Above the work chamber of a laminar flow cabinet is a sheet-steel air box. This is its front long wall; 400 a year are needed.

Datum: x from mid-length, height from the top face of the ceiling tray, depth inward from the wall's outer face.
- Side walls 1340 mm apart are welded to its ends.
- The tray, about 7 kg with its lamps, hangs from this wall and the opposite one by M4 screws: here at x = ±210 and ±630, depth 11.
- The roof's underside is at 422.6; M4 screws at the same x, depth 14.
- A filter shelf is welded inside at 96.6. Its clip screws, at x = ±160 and ±480, depth 13.8, are driven from below.
- A switch lever 4.4 mm wide swings through at x = 660, height about 40.
- At height 333.8 a cable bushing for a 14 mm hole passes at x = 552, and a screwdriver at x = 378 and 606.
- A glass pane slides 17 mm outside the wall.

One folded sheet can be wall, roof support and tray hanger at once. I cut it from 1.21 mm DC01 and bend the top 24 mm inward as a full-length flange, which stiffens the long edge and holds four M4 clinch nuts for the roof.

The lower edge can't have such a flange: at the 19 mm that the tray's nuts need, it would cover the clip screws at 13.8 mm depth. So I bend in four tabs, 30 mm wide, at the tray's screws. The nearest clip screw is 50 mm from a tab's middle and stays open to the driver.

All bends go inward and the nuts sit inside, so the outer face is plain where the glass passes. The lever gets an upright slot of 24 x 10 mm for its swing, the cable a 14 mm hole and the screwdriver two 9 mm holes. The wall is powder coated after the box is welded, with the threads masked.

The part in CadQuery (millimetres):

```python
"""Front bulkhead. x and z are the brief's; y = 0 is the cabinet's mid-depth, so the wall's outer face is at y = -256.79 and inward is +y."""

import cadquery as cq

D = 590
H = 1885
T, T_PLATE = 1.21, 4.76  # stock sheet: 18 gauge, 3/16 inch
BEND_R = 1.5  # inside radius
CLINCH_HOLE = 5.4
GROMMET_HOLE = 14
CHAMBER_X = 670
IN_Y = D / 2 - T
ROOF_Z = H - T
JAMB = 37
BOX_Y = IN_Y - JAMB  # outer faces of the air box
CEILING_Z = 1460
FLANGE, TAB_W, TAB_L = 24, 30, 19
ROOF_SCREWS = [(x, -(BOX_Y - 14)) for x in (-630, -210, 210, 630)]
DIFFUSER_SCREWS = [(x, -(BOX_Y - 11)) for x in (-630, -210, 210, 630)]
SWITCH_Z = 1488
SWITCH_T = 10.3
SWITCH_X = CHAMBER_X - T_PLATE - SWITCH_T / 2
STRIKER_Z = SWITCH_Z + 11.3
PANEL_X = 492
PANEL_Z = 1795
PANEL_POSTS = [(-114, 0), (114, 0)]
PANEL_LEAD = (60, 0)


def folded(corner_z, end_z, flange, length):
    """Sheet bent inward from the wall's outer face at corner_z, its upright leg ending at end_z."""
    up = 1 if end_z > corner_z else -1
    r = BEND_R + T
    return (
        cq.Workplane("YZ")
        .moveTo(-BOX_Y + flange, corner_z)
        .lineTo(-BOX_Y + r, corner_z)
        .tangentArcPoint((-BOX_Y, corner_z + up * r), relative=False)
        .lineTo(-BOX_Y, end_z)
        .lineTo(-BOX_Y + T, end_z)
        .lineTo(-BOX_Y + T, corner_z + up * r)
        .tangentArcPoint((-BOX_Y + r, corner_z + up * T), relative=False)
        .lineTo(-BOX_Y + flange, corner_z + up * T)
        .close()
        .extrude(length / 2, both=True)
    )


# Long wall of the air box: its tabs carry the diffuser, its top flange the roof.
top = ROOF_Z - CEILING_Z - T
wall = folded(top, BEND_R + T, FLANGE, 2 * CHAMBER_X)
tab = folded(0, TAB_L, TAB_L, TAB_W)
for x, _ in DIFFUSER_SCREWS:
    wall = wall.union(tab.translate((x, 0, 0)))

wall = wall.cut(
    cq.Workplane("XY").pushPoints(DIFFUSER_SCREWS).circle(CLINCH_HOLE / 2).extrude(T, both=True)
)
wall = wall.cut(
    cq.Workplane("XY", origin=(0, 0, top))
    .pushPoints(ROOF_SCREWS)
    .circle(CLINCH_HOLE / 2)
    .extrude(2 * T, both=True)
)
wall = wall.cut(
    cq.Workplane("XZ", origin=(SWITCH_X, -BOX_Y, STRIKER_Z + 2 - CEILING_Z - T))
    .slot2D(24, 10, 90)  # passes the switch's lever
    .extrude(2 * T, both=True)
)

behind_panel = (PANEL_X, -BOX_Y, PANEL_Z - CEILING_Z - T)
wall = wall.cut(
    cq.Workplane("XZ", origin=behind_panel)
    .pushPoints([PANEL_LEAD])
    .circle(GROMMET_HOLE / 2)
    .extrude(2 * T, both=True)
)
wall = wall.cut(
    cq.Workplane("XZ", origin=behind_panel)
    .pushPoints(PANEL_POSTS)
    .circle(9 / 2)  # for the screwdriver
    .extrude(2 * T, both=True)
)

result = wall
```
